- A fixed axle for one plastic wheel in a scanner's belt drive.
- Stands square on a steel plate 1.2 mm thick, in a 3.1 mm hole. Datum: the plate's face on the wheel's side.
- The wheel, with any loose flange, has a 4.15 mm bore and is 11.2 or 11.3 mm long. Its back runs 3.2 mm from the datum.
- The wheel must turn freely, with 0.3 to 0.6 mm of end play, and come off for service.
- Worst load: 45 N across the axle, 10.2 mm from the datum, when the drive stalls.
- Runs dry, indoors.
- Three in each scanner: 600,000 a year.

At 600,000 a year a stepped pin is cold-headed, not turned. Only the ring's groove, which heading can't form, is turned in afterwards, before plating. It is soft C10C steel, because its end is staked, and it is nickel-plated for a smooth, rust-free surface.

A collar 6 mm across and 3 mm high bears on the plate and keeps the wheel off it. The 3 mm shank passes through and is spread behind into a 4.5 mm head, which needs no screw or nut. The shank is the weakest section: 45 x 10.2/(π x 3³/32) = 173 MPa, taking no help from the collar.

The running part is 3.95 mm across, 0.2 mm under the bore. A groove of 3.2 mm diameter, 14.7 mm up, takes a standard DIN 6799 ring. That leaves 0.4 or 0.5 mm of end play, and the ring pulls off for service.

The model, in CadQuery:

```python
"""Gear pin. The collar bears on the bracket at z = 0."""

import cadquery as cq

PLATE_T = 1.2
COLLAR = 3
COLLAR_D = 6
PIN_D, PIN_L, SHANK_D, GROOVE_D, GROOVE_W, CLIP_AT = 4, 16.4, 3, 3.2, 0.65, 14.7  # groove for DIN 6799 3.2

staked = True

head_d, head_h = 4.5, 0.8
shank_l = PLATE_T + (0 if staked else head_h * (head_d / SHANK_D) ** 2)

pin = (
    cq.Workplane("XY")
    .circle(COLLAR_D / 2)
    .extrude(COLLAR)
    .union(cq.Workplane("XY").circle((PIN_D - 0.05) / 2).extrude(PIN_L))
    .faces(">Z")
    .edges()
    .chamfer(0.3)
)

groove = (
    cq.Workplane("XY", origin=(0, 0, CLIP_AT))
    .circle(PIN_D / 2)
    .circle(GROOVE_D / 2)
    .extrude(GROOVE_W)
)
pin = pin.cut(groove)

pin = pin.union(cq.Workplane("XY").circle(SHANK_D / 2).extrude(-shank_l))
if staked:
    pin = pin.union(
        cq.Workplane("XY", origin=(0, 0, -PLATE_T)).circle(head_d / 2).extrude(-head_h)
    )

result = pin
```
